A robot's roll drive needs the large gear of its first stage, a 3:1 reduction. Measure from the shoulder on the reducer's hollow input shaft.

The shaft is 44 mm in diameter for 30 mm, up to that 48 mm shoulder. It has a key 8 mm wide and 26 mm long that stands 2.2 mm proud. The pinion has 30 teeth of module 1.5 at 20°, runs on an axis 90 mm away, and its teeth lie 17 to 31 mm from the shoulder. Another gear turns from 34 mm on, and its pinion, which comes within 66 mm of our axis, from 33 mm on. The housing leaves a radius of 73 mm.

Peak torque on this gear is 24 N m, reversing, at up to 1,275 rpm, in grease. It must not work loose, and there is no room for a nut. Our shop cannot grind hardened teeth. We need 400 a year.

Three times 30 teeth makes 90. At module 1.5 the tip diameter is 138 mm, which leaves 4 mm to the housing.

The teeth are 12 mm wide and lie 18 to 30 mm from the shoulder, inside the pinion's width, 4 mm short of the next gear and 3 mm short of that gear's pinion. At 24 N m the tooth force is 355 N, and the flank pressure is about 475 × √(355 / (12 × 45) × 4/3) = 445 MPa. Tempered 42CrMo4 bears that, so the teeth are hobbed last and need no hardening or grinding.

With no room for a nut, the wheel is warmed and shrunk on: the bore is 43.96 mm for the 44 mm shaft. A 66 mm hub extends it to the full 30 mm, so it seats against the shoulder. The broached 8 mm keyway backs up the grip, with 0.3 mm over the key.

CAD program (FreeCAD, mm):

```python
"""J4 wheel. z = 0 is its toothed end; the shaft's shoulder is at z = 30."""

import math
import FreeCAD as App
import Part
from FreeCAD import Vector

SHRUNK = 0.04


def polar(r, angle, z):
    return Vector(r * math.cos(math.radians(angle)), r * math.sin(math.radians(angle)), z)


def spur(gear, z0, z1):
    """Involute teeth of 20 degrees, one of them on +x."""
    m, count = gear
    pitch_r, edges = m * count / 2, []
    base, root, tip = pitch_r * math.cos(math.radians(20)), pitch_r - 1.25 * m, pitch_r + m
    low = max(base + 0.02 * m, pitch_r - m)

    def rolled(radius):
        return math.tan(math.acos(base / radius)) - math.acos(base / radius)

    def half(r):
        return math.degrees((math.pi * m - 2 * BACKLASH * m) / 4 / pitch_r + rolled(pitch_r) - rolled(r))

    foot = half(low) + math.degrees((0.12 + 3 / count) * m / root)
    for k in range(count):
        a, b = 360 * k / count, 360 * (k + 1) / count
        up = [polar(r, a - half(r), z0) for r in (low, pitch_r, tip)]
        down = [polar(r, a + half(r), z0) for r in (tip, pitch_r, low)]
        feet = [polar(root, t, z0) for t in (a - foot, a + foot, b - foot)]
        edges += [
            Part.LineSegment(feet[0], up[0]).toShape(),
            Part.Arc(*up).toShape(),
            Part.LineSegment(up[2], down[0]).toShape(),
            Part.Arc(*down).toShape(),
            Part.LineSegment(down[2], feet[1]).toShape(),
            Part.LineSegment(feet[1], feet[2]).toShape(),
        ]
    return Part.Face(Part.Wire(edges)).extrude(Vector(0, 0, z1 - z0))


def cut_teeth(blank, gear, z0, z1):
    """Leaves the teeth of a turned blank between z0 and z1."""
    m, count = gear
    teeth = spur(gear, z0 - 0.5, z1 + 0.5)
    rim = Part.makeCylinder(m * (count / 2 + 2), z1 - z0 + 1, Vector(0, 0, z0 - 0.5))
    return blank.cut(rim.cut(teeth))


def tip_r(gear):
    m, count = gear
    return m * (count / 2 + 1)


def key_bar(width, r0, r1, z0, z1):
    """A key or a keyway on +x."""
    return Part.makeBox(r1 - r0, width, z1 - z0, Vector(r0, -width / 2, z0))


BACKLASH = 0.03  # of the module, off each tooth
WRIST_WHEEL = (1.5, 90)  # module, teeth
WHEEL_W = 12
J4_INPUT_R = 22

wheel_r = tip_r(WRIST_WHEEL)
hub_r = 66 / 2
bore_r = J4_INPUT_R - SHRUNK / 2
height = 30
by = 0.5  # breaks the edges at both ends, on the outside and in the bore

# Half the section as (r, z), drawn on +y, between two teeth
points = [
    (wheel_r - by, 0),
    (wheel_r, by),
    (wheel_r, WHEEL_W),
    (hub_r, WHEEL_W),
    (hub_r, height - by),
    (hub_r - by, height),
    (bore_r + by, height),
    (bore_r, height - by),
    (bore_r, by),
    (bore_r + by, 0),
]
section = Part.Face(Part.makePolygon([Vector(0, r, z) for r, z in points + points[:1]]))
blank = section.revolve(Vector(0, 0, 0), Vector(0, 0, 1), 360)

gear = cut_teeth(blank, WRIST_WHEEL, 0, WHEEL_W)
gear = gear.cut(key_bar(8, 0, 24.5, -1, height + 1))

result = gear
Part.show(result)
```
